This hub carries a free-rolling front wheel of a 250 kg delivery vehicle. The datum is the face that the wheel bears on; outboard is positive.

- It runs on a fixed 20 mm stub axle with two sealed 6004 bearings, 20 × 42 × 12 mm. They fill -32 to -20 mm and 0 to +12 mm, with a 20 mm spacer between their inner rings.
- The wheel's web is 6 mm thick, with a centring bore of 54.2 mm and four holes on a 90 mm circle for M10 × 16 screws from outside.
- The tyre's middle is at +6 mm. The rim leaves 144 mm clear inside.
- Loads at the wheel: 610 N upward, 300 N sideways at the ground 160 mm below the axle, and 1.6 kN rearward at a kerb.
- Rain and grit.
- Build rate: 200 hubs a year.

The outer bearing's middle lies at +6 mm, in line with the tyre, so it takes the wheel's weight and the kerb's 1.6 kN directly. The side load tips the hub with 300 × 160 = 48 N m. Over the 32 mm between the bearings that is 1.5 kN each, within what a 6004 bears.

The load turns round the outer rings, which would creep in a loose seat. Both seats are therefore 41.98 mm, an N7 fit. A 36 mm bore between them leaves shoulders exactly 20 mm apart, to match the spacer.

The barrel is 54 mm across, which leaves 6 mm of wall round the bearings. It runs on past the wheel face as the pilot for the web. The flange is 112 mm across and 12 mm thick, so each screw has 10 mm of thread. I turn the hub from C45 in two chuckings and tap the four holes in a jig.

The model, in CadQuery:

```python
"""Front hub."""

import cadquery as cq

HUB_X = (272, 316)
HUB_D = 54
HUB_FLANGE = 112
HUB_FACE = 304
HUB_SEAT = 41.98
WHEEL_PCD = 90


def hub_face():
    """Flange and pilot of a hub, from the flange's rim to its outer end; z = 0 is the face that the wheel bears on."""
    end = HUB_X[1] - HUB_FACE
    return [(HUB_FLANGE / 2, -0.5), (HUB_FLANGE / 2 - 0.5, 0), (HUB_D / 2, 0), (HUB_D / 2, end - 1), (HUB_D / 2 - 1, end)]


(a, b), r = (x - HUB_FACE for x in HUB_X), HUB_SEAT / 2
hub = (                                     # two seats for 6004 bearings
    cq.Workplane("XZ")
    .polyline([(21.5, a), (HUB_D / 2, a), (HUB_D / 2, -12), (HUB_FLANGE / 2, -12), *hub_face(), (21.5, b), (r, b - 0.5), (r, b - 12), (18, b - 12), (18, a + 12), (r, a + 12), (r, a + 0.5)])
    .close()
    .revolve(360, (0, 0, 0), (0, 1, 0))
    .copyWorkplane(cq.Workplane("XY"))
    .polarArray(WHEEL_PCD / 2, 45, 360, 4)
    .circle(10 / 2)
    .cutBlind(-12)
)

result = hub
```
